A gate operator's vertical motor and worm shaft run in oil. This part closes the case from above, holds the motor and carries the electrics. Outdoors; 4,000 a year. Heights start at the joint face, x and y at its centre.

- Joint 200 × 140 mm: M6 screws at (-89, -38.5), (66, ±60), (-77, 60); 8 mm dowel sleeves at (-89, -38.5) and (66, 60).
- Shaft at (25.1, 0): bearing 47 × 14 mm from height 74.75, with 0.3 mm float and 400 N thrust; seal 35 × 5 mm, flush with the deck at 96.75.
- Stator 120 mm across, top at 55.75, four M5 screws at 54.5 mm radius; rotor gap 0.4 mm.
- Oil up to 76.75.
- Cables rise dry at x -95 to -64, y -65 to -46.
- Deck: M5 studs (90, ±60), (-90, 47), (-90, -21); earth screw (25.1, -54.5); filler 22 mm (75, -32); gland M16 (47, -50).
- Sensor hood: M4 screws at (95, 70) and (-100, 62), height 26.25; its cable's grommet in a 9 mm hole at (-38, 70), same height.
- Vent: M4 screw at (35, 69), height 87.75, taken out on site so that the case breathes.

The part must hold oil around the motor and keep cables dry beside it, so it has two rooms. A wall curved round the motor, 64 mm from the shaft's axis at the joint, divides them; the left end is an open pocket for the cables.

At 4,000 a year it is die-cast in A380 with 4.5 mm walls in the main. At the deck, the pocket's outer walls thin to 2.5 mm and the wall outside each deep well to 1.8 mm. The sides lean in 0.6° and every cored opening lies along the pull, so a plain two-part die is enough. The few side holes are drilled.

With a rotor gap of 0.4 mm, stator and bearing must share one axis. Both seats are therefore bored from below in one setting. Four ribs, bored to 120.1 mm, centre the stator, and bosses behind it take the M5 screws.

The bearing's bore is 0.3 mm deeper than the bearing, so the shaft isn't nipped. A 2.7 mm shoulder separates it from the seal, which sits 15 mm above the oil. Deep wells let the two right-hand joint screws stay short.

The pocket's plain cast wall leaves the head of the joint screw at (-77, 60) only 0.04 mm, and a knurled head, up to 10.22 mm across, can foul it. An 11 mm counterbore therefore runs from above down to that screw's seat, at height 13; it takes less than 0.5 mm off a wall 4.8 mm thick.

CAD program (FreeCAD, mm):

```python
"""Upper housing. The joint face, where the brief's heights start, is at z = 118.25 here."""

import FreeCAD as App
import Part
from FreeCAD import Vector
from math import asin, copysign, cos, degrees, pi, radians, tan

UP = Vector(0, 0, 1)
DOWN = Vector(0, 0, -1)
RIGHT = Vector(1, 0, 0)
FRONT = Vector(0, -1, 0)
PITCH = {4: 0.7, 5: 0.8}
FAR = 130  # beyond every wall
TAP_DEPTH = dict(tie=11.5, stud=13.5, lug=9, ear=12, vent=8)
CASE_X, CASE_Y, CASE_R = 100, 70, 3  # half length, half depth, corner
WALL = 4.5
JOINT_Z = 118
DECK_Z = 215
GASKET_T = 0.5  # hard gasket paper, which keeps its thickness under the screws
UPPER_FOOT = JOINT_Z + GASKET_T / 2
IN_X, IN_Y = CASE_X - WALL, CASE_Y - WALL
DRAFT, STOCK = 1, 0.5  # of the die castings
CASE_DRAFT = 0.6  # the upper housing's sides lean in, so that it leaves a plain die
FUNNEL = 2  # cast lead-in before each bearing seat
SEAT_BOSS_D = 55.5
DUCT_X, DUCT_Y = -63.5, -46  # the dry cable duct in the front left corner
POCKET_X, MOTOR_ROOM_D = -17, 128  # the dry pocket beside the motor
CASE_SCREWS = [(-89, -38.5), (66, 60), (66, -60), (-77, 60)]  # the first two have dowel sleeves
CASE_SEAT_Z = UPPER_FOOT + 13
SLEEVE_SLIP = 8.05
SLEEVE_L = 10
STUDS = [(90, -60), (90, 60), (-90, 47), (-90, -21)]
FILLER, FILLER_D = (75, -32), 22
GLAND = (47, -50)  # for the motor's lead
VENT = (35, 206)
MODULE = 3
WHEEL_TEETH = 30
WORM_D = 40
LEAD_ANGLE = degrees(asin(MODULE / WORM_D))
LEAD = pi * MODULE / cos(radians(LEAD_ANGLE))
WHEEL_D = WHEEL_TEETH * LEAD / pi
OUT_X = -40
WORM_X = OUT_X + (WHEEL_D + WORM_D) / 2
B6204 = (20, 47, 14, 28.6)
FLOAT = 0.3
TOP_BEARING_Z = 193
TOP_SEAL = (20, 35, 5)
STATOR_Z = 134
STACK = 40
STATOR_D = 120
TIE_R = 54.5
TIES = [(WORM_X + TIE_R, 0), (WORM_X, TIE_R), (WORM_X - TIE_R, 0), (WORM_X, -TIE_R)]
EARTH, EARTH_SEAT_D, EARTH_Z = TIES[3], 12.7, DECK_Z - 0.3  # a bare spot face
LEAD_IN = 0.8
SENSOR_Z = 129
SENSOR_H = 31
SENSOR_MID = SENSOR_Z + SENSOR_H / 2
EAR_SCREW_Y = 62
LUG_SCREW_X = 95
SENSOR_CABLE_X = -38
SKIN_DRAFT = 0.6


def block(x, y, z, r, draft):
    """Extrudes a rounded rectangle from z[0] to z[1], narrowing by the draft."""
    (x0, x1), (y0, y1) = sorted(x), sorted(y)
    rise = Vector(0, 0, z[1] - z[0])
    end_r = r - abs(z[1] - z[0]) * tan(radians(draft))
    corners = [
        Vector(x1 - r, y1 - r, z[0]),
        Vector(x0 + r, y1 - r, z[0]),
        Vector(x0 + r, y0 + r, z[0]),
        Vector(x1 - r, y0 + r, z[0]),
    ]
    core = Part.Face(Part.makePolygon(corners + corners[:1])).extrude(rise)
    rim = []
    for i, out in enumerate((RIGHT, -FRONT, -RIGHT, FRONT)):
        c = corners[i]
        profile = Part.Face(Part.makePolygon([c, c + out * r, c + rise + out * end_r, c + rise, c]))
        rim.append(profile.revolve(c, UP, 90))
        rim.append(profile.extrude(corners[i - 1] - c))
    return core.multiFuse(rim).removeSplitter()


def peg(at, way, d, length, draft=0):
    """Extrudes a circle from a point along a direction, narrowing by the draft."""
    if draft == 0:
        return Part.makeCylinder(d / 2, length, Vector(*at), way)
    return Part.makeCone(d / 2, d / 2 - length * tan(radians(draft)), length, Vector(*at), way)


def tapped(at, way, d, depth):
    """A blind thread, drilled three pitches deeper."""
    return peg(at, way, d, depth).fuse(peg(at, way, d - PITCH[d], depth + 3 * PITCH[d])).removeSplitter()


def span(middle, size):
    return middle - size / 2, middle + size / 2


def column(x, y, size):
    """The plan of a screw column that stands against the nearest wall."""
    if CASE_X - abs(x) < CASE_Y - abs(y):
        return (x - copysign(size / 2, x), copysign(FAR, x)), span(y, size)
    return span(x, size), (y - copysign(size / 2, y), copysign(FAR, y))


def seat_core(outside, width):
    """Cores a bearing's seat below z = 0, with stock to bore, and its lead-in above."""
    profile = [(0, FUNNEL), (outside + FUNNEL, FUNNEL), (outside - 0.6, -0.5), (outside - 1.8, STOCK - width), (0, STOCK - width)]
    points = [Vector(d / 2, 0, z) for d, z in profile]
    return Part.Face(Part.makePolygon(points + points[:1])).revolve(Vector(0, 0, 0), UP, 360)


def lean(z):
    """How far the upper housing's sides have leant in at a height."""
    return (z - UPPER_FOOT + STOCK) * tan(radians(CASE_DRAFT))


def motor_room():
    """The oil room of the upper housing."""
    foot, roof = UPPER_FOOT - STOCK, DECK_Z - WALL
    room = block((POCKET_X + 3, IN_X), (-IN_Y, IN_Y), (foot, roof), 7, DRAFT)
    room = room.fuse(peg((WORM_X, 0, foot), UP, MOTOR_ROOM_D, roof - foot, DRAFT)).removeSplitter()
    room = room.makeFillet(1.5, [e for e in room.Edges if e.CenterOfMass.z > roof - 0.01])
    room = room.cut(peg((WORM_X, 0, roof), DOWN, SEAT_BOSS_D + 1, roof - TOP_BEARING_Z + FUNNEL, 2))
    seat = seat_core(*B6204[1:3]).rotated(Vector(0, 0, 0), RIGHT, 180)
    room = room.fuse(seat.translated(Vector(WORM_X, 0, TOP_BEARING_Z)))
    room = room.fuse(peg((WORM_X, 0, TOP_BEARING_Z + B6204[2] - STOCK), UP, TOP_SEAL[1] - 4, 4, 4))
    for x, y in TIES:
        room = room.cut(peg((x, y, roof), DOWN, 11.4, roof - STATOR_Z - STACK + STOCK, DRAFT))
    for side in (-1, 1):  # ribs that centre the stator
        rib = (roof, STATOR_Z + STACK - 10)
        room = room.cut(block((WORM_X + side * 58.6, WORM_X + side * FAR), span(0, 4.5), rib, 1.5, DRAFT))
        room = room.cut(block(span(WORM_X, 4.5), (side * 58.6, side * FAR), rib, 1.5, DRAFT))
    for x, y in CASE_SCREWS[1:3]:
        room = room.cut(block(*column(x, y, 21.5), (roof, foot), 10, DRAFT))
    for x, y in STUDS[:2]:
        room = room.cut(block((x - 5.5, FAR), (copysign(abs(y) - 5.5, y), copysign(FAR, y)), (roof, DECK_Z - 19), 5, 2))
    room = room.cut(block((LUG_SCREW_X - 4.8, FAR), (CASE_Y - 14.5, FAR), (roof, SENSOR_MID - 5), 2, SKIN_DRAFT))
    for x, y in STUDS[2:]:
        room = room.fuse(peg((x, y, foot), UP, 11.6, 77, DRAFT))
    room = room.cut(peg((*FILLER, roof), DOWN, FILLER_D + 9, 5, 4))
    room = room.cut(peg((*GLAND, roof), DOWN, 25, 4, 4))
    room = room.fuse(peg((*FILLER, roof - 5), UP, FILLER_D - 0.6, 5 + WALL, 3))
    room = room.fuse(peg((*GLAND, roof - 4), UP, 13.8, 4 + WALL, 3))
    return room.removeSplitter()


def upper_casting():
    floor = UPPER_FOOT + WALL
    # for the cables
    pocket = block((-IN_X - 1, POCKET_X), (-IN_Y - 1, IN_Y + 1), (DECK_Z, floor), 6, DRAFT)
    pocket = pocket.cut(peg((WORM_X, 0, floor), UP, MOTOR_ROOM_D + 2 * WALL, DECK_Z - floor, DRAFT))
    for x, y in STUDS[2:]:
        pocket = pocket.cut(block(*column(x, y, 16.5), (floor, DECK_Z), 7, DRAFT))
    for x, y in CASE_SCREWS[::3]:
        pocket = pocket.cut(block(*column(x, y, 13.5), (floor, CASE_SEAT_Z), 6, 3))
    pocket = pocket.fuse(block((-IN_X + 2, DUCT_X), (-IN_Y + 2, DUCT_Y), (floor, UPPER_FOOT - STOCK), 6, 5))
    pocket = pocket.removeSplitter()

    casting = block((-CASE_X, CASE_X), (-CASE_Y, CASE_Y), (UPPER_FOOT - STOCK, DECK_Z), CASE_R, CASE_DRAFT)
    casting = casting.cut(peg((WORM_X, 0, DECK_Z), DOWN, TOP_SEAL[1] - 0.6, TOP_SEAL[2] - STOCK, 4))
    casting = casting.cut(motor_room())
    casting = casting.cut(pocket)
    for x, y in CASE_SCREWS[1:3]:
        casting = casting.cut(peg((x, y, DECK_Z), DOWN, 14.4, DECK_Z - CASE_SEAT_Z, DRAFT))
    for x, y in TIES[:3]:
        casting = casting.cut(peg((x, y, DECK_Z), DOWN, 6, 21, 2))
    for x, y in STUDS[:2]:  # cores in the corners
        casting = casting.cut(peg((IN_X - 0.7, copysign(IN_Y - 0.7, y), DECK_Z), DOWN, 4.4, 17, 2))
    return casting.removeSplitter()


housing = upper_casting()
housing = housing.cut(Part.makeBox(2 * FAR, 2 * FAR, UPPER_FOOT, Vector(-FAR, -FAR, 0)))
housing = housing.cut(peg((WORM_X, 0, STATOR_Z + STACK), DOWN, STATOR_D + 0.1, 15))
housing = housing.cut(peg((WORM_X, 0, TOP_BEARING_Z), UP, B6204[1], B6204[2] + FLOAT))  # seat of a 6204 bearing
housing = housing.cut(peg((WORM_X, 0, DECK_Z), DOWN, *TOP_SEAL[1:]))
housing = housing.cut(peg((WORM_X, 0, DECK_Z), DOWN, TOP_SEAL[1] + 2 * LEAD_IN, LEAD_IN, 45))
housing = housing.cut(peg((*EARTH, EARTH_Z), UP, EARTH_SEAT_D, 1))
housing = housing.cut(peg((*FILLER, DECK_Z), DOWN, FILLER_D, 12))
housing = housing.cut(peg((*GLAND, DECK_Z), DOWN, 16, 10))  # M16 x 1.5 for the gland
for x, y in TIES:
    housing = housing.cut(tapped((x, y, STATOR_Z + STACK), UP, 5, TAP_DEPTH["tie"]))
for x, y in CASE_SCREWS:
    housing = housing.cut(peg((x, y, UPPER_FOOT), UP, 6.6, 15))
housing = housing.cut(peg((*CASE_SCREWS[3], DECK_Z), DOWN, 11, DECK_Z - CASE_SEAT_Z))  # room for the screw's head beside the pocket's wall
for x, y in CASE_SCREWS[:2]:
    housing = housing.cut(peg((x, y, UPPER_FOOT), UP, SLEEVE_SLIP, SLEEVE_L / 2 + 0.5))
for x, y in [*STUDS, EARTH]:
    housing = housing.cut(tapped((x, y, DECK_Z), DOWN, 5, TAP_DEPTH["stud"]))
vent_x, vent_z = VENT
vent_way = Vector(0, -1, -tan(radians(CASE_DRAFT)))
housing = housing.cut(peg((vent_x, CASE_Y - lean(vent_z), vent_z), vent_way, 4, TAP_DEPTH["vent"]))
housing = housing.cut(peg((SENSOR_CABLE_X, CASE_Y, SENSOR_MID), FRONT, 9, 8))
housing = housing.cut(tapped((LUG_SCREW_X, CASE_Y, SENSOR_MID), FRONT, 4, TAP_DEPTH["lug"]))
housing = housing.cut(peg((-CASE_X, EAR_SCREW_Y, SENSOR_MID), RIGHT, 4, TAP_DEPTH["ear"]))

result = housing.removeSplitter()
Part.show(result)
```
